- Closes the cable way on the right of a robot's shoulder and completes the shoulder's outside shape.
- Datum: the shoulder's pivot axis; x forward, z up, heights measured outward from the flat machined seat.
- The seat's edge runs round the pivot at a radius of about 80 mm and widens downward into the turret.
- The seat ends at z −183 in a step of the casting. Between x −55 and −5 a machined pad raises that step to z −150.
- M3 threads, 7 mm deep: (5, 65), (33, −95), (39, −159), (−101, −159), (−88, −23).
- A cable loom leaves a window near (−35, −145) and climbs to the pivot's bore. Its centre stands up to 25 mm off the seat.
- It carries no load but knocks and handling. Dry hall, 5 to 40 °C.
- It comes off for cable service.
- 1,200 a year.

A deep, curved shell at 1,200 a year justifies a mould, and ABS takes knocks without paint. The wall is 3 mm.

The outside continues the casting's surface and stands 42 mm off the seat at the pivot. That leaves about 39 mm inside, enough for a loom whose centre is 25 mm out.

At the bottom the casting's own step closes the space, so the cover is open there and stops 0.4 mm short at the seat, following the notch round the machined pad. These edges lean 3.5°, because the two mould halves shut on each other along them. The step is square, so the gap opens to about 2.6 mm at the outside.

Five wells go down to the seat. Each has a 2 mm floor with a 3.4 mm hole, so the screw clamps plastic flat against metal and does not pull on the hollow shell. An M3 × 8 then has 6 mm in the thread. The wells are 6.4 mm wide at the floor and open outward, so they draw from the mould.

CAD program (CadQuery, mm):

```python
"""Right shoulder cover, drawn in the robot's frame: the pivot axis lies at x 30, z 395, the seat at y -75, and outward is -y."""

import math
import cadquery as cq

J2_X, J2_Z = 30, 395
J2_AT = (J2_X, J2_Z)
DRAFT = math.tan(math.radians(1.5))
SHUT_OFF = math.tan(math.radians(3.5))  # the lean of edges where the halves of a mould or die shut on each other
STOCK = 2  # left on cast faces that are machined
CLEAR = {2: 2.4, 2.5: 2.9, 3: 3.4, 4: 4.5, 5: 5.5, 6: 6.6, 8: 9}


def polar(radius, angle, at):
    return at[0] + radius * math.cos(math.radians(angle)), at[1] + radius * math.sin(math.radians(angle))


ROUND = 0.366  # where a flank begins to turn in


def quarter(row, end, side):
    """Flank, corner and crown of a skin's section, from the parting to the middle of one side."""
    tips = cq.Vector(row[0], 0, row[1]), cq.Vector(row[2], 0, row[3])
    middle, half, width = (tips[0] + tips[1]) * 0.5, (tips[0] - tips[1]).Length / 2, row[4 if side > 0 else 5]
    lean, drop, blend = row[6 + 3 * end:9 + 3 * end]

    def at(u, y):
        return middle + (tips[end] - middle) * (u / half) + cq.Vector(0, side * y, 0)

    bend = at(half - DRAFT * ROUND * (width - drop), ROUND * (width - drop))
    corner = at(half - lean, width - drop)
    brow = at(ROUND * (half - lean), width)
    a, b = (corner + (p - corner).normalized() * blend for p in (bend, brow))
    return [(tips[end], bend, a), (a, corner, b), (b, brow, at(0, width))]


def run_of(row, quarters):
    curves = []
    for end, side, back in quarters:
        part = quarter(row, end, side)
        curves += [c[::-1] for c in part[::-1]] if back else part
    return [cq.Edge.makeBezier(list(c)) for c in curves]


def even(rows):
    """Rows at even steps, on curves that pass through the given ones and never overshoot them."""
    steps = [(math.dist(a[:2], b[:2]) + math.dist(a[2:4], b[2:4])) / 2 for a, b in zip(rows, rows[1:])]
    rates = [[(v - u) / h for u, v in zip(a, b)] for a, b, h in zip(rows, rows[1:], steps)]
    slopes = [rates[0], *([2 * p * q / (p + q) if p * q > 0 else 0 for p, q in zip(a, b)] for a, b in zip(rates, rates[1:])), rates[-1]]
    run = [sum(steps[:k]) for k in range(len(steps) + 1)]
    count, out = max(round(run[-1] / 22), 4), []
    for i in range(count + 1):
        along = run[-1] * i / count
        k = min(sum(r <= along for r in run), len(steps)) - 1
        t, h = (along - run[k]) / steps[k], steps[k]
        out.append([(1 + 2 * t) * (1 - t) ** 2 * a + t * (1 - t) ** 2 * h * p + t * t * (3 - 2 * t) * b + t * t * (t - 1) * h * q
                    for a, b, p, q in zip(rows[k], rows[k + 1], slopes[k], slopes[k + 1])])
    return out


def inner(row, wall):
    x0, z0, x1, z1, left, right, *shape = row
    share = wall / math.hypot(x1 - x0, z1 - z0)
    dx, dz, shrink = (x1 - x0) * share, (z1 - z0) * share, 1 - wall / left
    shape = [max(v - 0.3 * wall, 1) if k % 3 == 2 else v * shrink for k, v in enumerate(shape)]
    return [x0 + dx, z0 + dz, x1 - dx, z1 - dz, left - wall, right - wall, *shape]


TURRET_Z = 198
SUPPORT_FACE = -75  # where the right covers of shoulder and lower arm sit
SHOULDER_ROWS = ((110.5, TURRET_Z - STOCK, -110.5, TURRET_Z - STOCK, 110, 110, 30, 29.5, 29, 30, 29.5, 29),
                 (108, 228, -110.5, 228, 111, 111, 31, 29, 28, 30, 29, 29),
                 (99, 262, -109, 266, 112, 112, 31, 23, 22, 32, 28, 28),
                 (92, 292, -102, 310, 114, 114, 27, 15, 16, 32, 24, 26),
                 (95.5, 318, -90, 366, 116.5, 116.5, 24, 9, 11, 29, 15, 19),
                 (104, 337, -66, 414, 117, 117, 24, 7, 8, 24.5, 8, 10),
                 (*polar(93, -30, J2_AT), *polar(93, 150, J2_AT), 117, 117, 24, 7, 8, 24, 7, 8))
RIGHT_SHOULDER_SCREWS = [(35, 460), (63, 300), (69, 236), (-71, 236), (-58, 372)]


def shoulder_skin(wall=0):
    """The shoulder's outer body, or with a wall the room in it. A row is the section between two points of the side outline:
    (x, z, x, z, left width, right width, then for each of the two edges: lean of the flank, drop of the crown, blend).
    The last row is closed by half a turn about its middle."""
    rows = even([inner(row, wall) for row in SHOULDER_ROWS])
    body = cq.Solid.makeLoft([cq.Wire.assembleEdges(run_of(row, ((0, 1, 0), (1, 1, 1), (1, -1, 0), (0, -1, 1)))) for row in rows])
    edges = run_of(rows[-1], ((0, -1, 1), (0, 1, 0)))
    edges.append(cq.Edge.makeLine(edges[-1].endPoint(), edges[0].startPoint()))
    half = cq.Face.makeFromWires(cq.Wire.assembleEdges(edges))
    barrel = cq.Solid.revolve(half, 180.0, cq.Vector(J2_X, 0, J2_Z), cq.Vector(J2_X, -1, J2_Z))
    faces = [f for f in body.Faces() if len(f.Edges()) <= 4 or f.Center().z < TURRET_Z]
    faces += [f for f in barrel.Faces() if f.geomType() != "PLANE"]
    return cq.Workplane(obj=cq.Solid.makeSolid(cq.Shell.makeShell(faces)))


def zone(out, gap):
    """The cover's outline at a distance out from the seat, drawn in by a gap all round."""
    x, low, high = 25 + gap, 212 + gap, 245 + gap
    r, s = 6.5 - gap, 5 + gap
    return (
        cq.Workplane("XZ", origin=(0, SUPPORT_FACE - out, 0))
        .moveTo(125 - gap, low)
        .lineTo(x + r, low)
        .tangentArcPoint((-r, r))
        .lineTo(x, high - s)
        .tangentArcPoint((-s, s))
        .lineTo(-x + s, high)
        .tangentArcPoint((-s, -s))
        .lineTo(-x, low + r)
        .tangentArcPoint((-r, -r))
        .lineTo(-125 + gap, low)
        .lineTo(-125 + gap, 500 - gap)
        .lineTo(125 - gap, 500 - gap)
        .close()
        .val()
    )


def turned(profile):
    """A solid of revolution about y from points (diameter, distance out from the seat)."""
    return cq.Workplane("XY").polyline([(d / 2, SUPPORT_FACE - out) for d, out in profile]).close().revolve(360, (0, 0), (0, 1))


WALL = 3
COVER_GAP, WELL_D, WELL_FLOOR = 0.4, 6.4, 2

well = turned([(0, -1), (CLEAR[3], -1), (CLEAR[3], WELL_FLOOR), (WELL_D, WELL_FLOOR), (WELL_D + 2, 50), (0, 50)])
boss = turned([(0, -2), (WELL_D + 3.4, -2), (WELL_D + 3.4 + 2 * 0.02 * 52, 50), (0, 50)])

block = cq.Solid.makeLoft([zone(0, COVER_GAP), zone(50, COVER_GAP + 50 * SHUT_OFF)], True)
outside = shoulder_skin().intersect(cq.Workplane(obj=block))
inside = shoulder_skin(WALL)
for x, z in RIGHT_SHOULDER_SCREWS:
    outside = outside.cut(well.translate((x, 0, z)))
    inside = inside.cut(boss.translate((x, 0, z)))

result = outside.cut(inside)
```
